Each drawer of a nursery chest is opened by two small handles, and this is the handle: six a chest, so 30,000 a year.

It sits on the flat outer face of an 18 mm drawer front. An M4 screw comes through the front from inside and stands 7 mm out of that face; it is tightened with a screwdriver while the buyer holds the handle by hand. The screw's thread has a locking patch.

A parent grips it between finger and thumb, often with damp or creamy hands, and may pull with up to 100 N. Children will bump into it, so no sharp edges. It must not work loose or wear through at the thread over years of daily use.

A plain round peg can be turned from bar in one clamping, but it doesn't suit creamy hands. A firm pinch of about 60 N, at a friction of about 0.2 on each of two sides, holds only 2 × 0.2 × 60 = 24 N before the fingers slide off, far short of the 100 N pull. So this handle has a head 25 mm in diameter and 6 mm thick, with both rims rounded to R1.5, on a neck 12 mm in diameter and 14 mm long, so that the fingers pull from behind the head; the neck still leaves 4 mm of metal round the thread. It is still turned from bar in one clamping. I choose aluminium 6061-T6: it machines fast, and its thread outlasts one cut in wood or plastic. With 7 mm of M4 engaged, 100 N gives only a few N/mm² of shear in the thread.

The handle is 20 mm long in all. The head's rims are rounded for the children's sake, while the end at the drawer stays square and sits flat on the front.

The hole is drilled 3.3 mm wide and 14 deep, then tapped for 10 mm. The tap has room for its chips, and the screw stops on the drawer front, not on the bottom of the thread. The outer end keeps 6 mm of solid metal. After tumbling, the handle is powder coated with the thread masked.

The model, in FreeCAD:

```python
"""Knob."""

import FreeCAD as App
import Part
from FreeCAD import Vector

KNOB_D = 25
KNOB_L = 20
KNOB_NECK_D, KNOB_NECK_L = 12, 14  # the fingers pull from behind the head
KNOB_R = 1.5
KNOB_THREAD, KNOB_TAP_DEEP, KNOB_DRILL, KNOB_DRILL_DEEP = 4, 10, 3.3, 14

head = Part.makeCylinder(KNOB_D / 2, KNOB_L - KNOB_NECK_L, Vector(0, 0, -KNOB_L))
rims = [e for e in head.Edges if isinstance(e.Curve, Part.Circle)]
head = head.makeFillet(KNOB_R, rims)

neck = Part.makeCylinder(KNOB_NECK_D / 2, KNOB_NECK_L, Vector(0, 0, -KNOB_NECK_L))
knob = head.fuse(neck).removeSplitter()

drill = Part.makeCylinder(KNOB_DRILL / 2, KNOB_DRILL_DEEP, Vector(0, 0, -KNOB_DRILL_DEEP))
thread = Part.makeCylinder(KNOB_THREAD / 2, KNOB_TAP_DEEP, Vector(0, 0, -KNOB_TAP_DEEP))
knob = knob.cut(drill).cut(thread).removeSplitter()

result = knob
Part.show(result)
```
